A rod takes 565 V at 50 kHz through the earthed back wall of a plasma cleaner's vacuum chamber. The peak is 800 V in a run, and 1600 V before the plasma strikes. Design the insulator on the vacuum side; it also has to seal. Datum is the wall's inner face.

- Wall: 12 mm thick, bore 14 mm. Round the bore lies a groove 17 mm inside, 22.2 mm outside and 1.5 mm deep, with an O-ring 17 × 2.
- Rod: 6 mm thick. Its head is 16 mm across, 14 mm over two flats, and the head's underside stands 3 mm inside the chamber. An O-ring 6 × 2 seals under it.
- Outside: a second insulator stands on the wall's outer face, with a recess 14 mm wide and 3.5 mm deep toward you.

A spring outside pulls the rod outward with 590 N. Inside there is oxygen or CF4 plasma, and base pressure is below 0.05 mbar. The wall reaches 60 °C. At 150 a year we won't pay for a die.

This insulator must hold off 1600 V peak and seal twice, on the wall and under the rod's head. Machinable ceramic stands the plasma and can be turned to size, without a die or firing. Spigot, sealing face and bore are cut in one chucking, which keeps them true to each other.

The collar is 26 mm across and 3 mm thick, so it covers the wall's groove with 1.9 mm to spare all round. A recess of 11.2 × 1.5 mm squeezes the rod's 2 mm O-ring by 25%, while the head rests on ceramic. That contact bears 590 N / 92 mm² ≈ 6 MPa, and the wall supports the collar almost straight below it, so the ceramic is mainly compressed.

The 13.9 mm spigot leaves 3.9 mm of ceramic round the 6.1 mm bore. 1600 V / 3.9 mm ≈ 0.4 kV/mm, and machinable ceramic bears over ten times that. The spigot is 15 mm long and stands 3 mm out of the wall, into the other insulator. Ending flush, it would leave only 3.9 mm of surface between rod and wall; the lap adds 3 mm.

The model, in CadQuery:

```python
"""Feed bush. The inner insulator: its collar seals on the wall at z = 0, and its recess holds an O-ring 6 x 2."""

import cadquery as cq

WALL = 12
FEED_BORE = 14
INSULATOR_D = 26
INSULATOR_BORE = 6.1
INSULATOR_IN = 3
INSULATOR_LAP = 3
ROD_SEAL_D = 11.2
ROD_SEAL_DEEP = 1.5


def turned(*profile):
    """A solid of revolution about z, from points (diameter, z)."""
    return (
        cq.Workplane("XZ")
        .polyline([(d / 2, z) for d, z in profile])
        .close()
        .revolve(360, (0, 0, 0), (0, 1, 0))
    )


spigot, long = FEED_BORE - 0.1, WALL + INSULATOR_LAP
bush = turned((INSULATOR_BORE, -long), (spigot - 1, -long), (spigot, 0.5 - long), (spigot, 0), (INSULATOR_D, 0), (INSULATOR_D, INSULATOR_IN),
              (ROD_SEAL_D, INSULATOR_IN), (ROD_SEAL_D, INSULATOR_IN - ROD_SEAL_DEEP), (INSULATOR_BORE, INSULATOR_IN - ROD_SEAL_DEEP))

result = bush
```
